Four times in each laser chiller, two 5/8 inch pipe fittings follow one another on the same axis and should stand as close together as torch brazing allows. Each fitting offers a socket of 16 mm bore and 12 mm depth, and the part joins the two sockets; two of the places carry refrigerant at up to 30 bar, and the other two carry 12.5 l/min of water or glycol at no more than 6.9 bar, in a circuit where neither aluminium nor plain steel may touch the liquid. With 1,500 chillers a year, that makes 6,000 pieces, and one size should serve all four places.

One piece has to suit refrigerant and water, so I choose copper, which both circuits accept and which brazes readily. It is sawn from straight 5/8 tube, 15.88 outside, and needs no other shaping.

The length is 28. Of that, 12 sits in each socket down to its floor, and 4 stays visible between the two mouths. That strip is where the alloy is fed into both joints; with the mouths touching, neither could be reached.

The wall is 1. At 30 bar the hoop stress is 3.0 × 13.88 / (2 × 1) = 21 MPa, which is low enough for copper that the torch has softened. The water places, at 6.9 bar, see less than a quarter of it. The bore of 13.88 passes 12.5 l/min at 0.000208 / 0.000151 = 1.4 m/s, a moderate speed for a water pipe.

The model, in CadQuery:

```python
"""Close nipple."""

import cadquery as cq

PIPE_D = 15.88
TEE_SEAT = 9
TEE_PITCH = 46
WALL = 1

result = (
    cq.Workplane("XY")
    .circle(PIPE_D / 2)
    .circle(PIPE_D / 2 - WALL)
    .extrude(TEE_PITCH - 2 * TEE_SEAT)
)
```
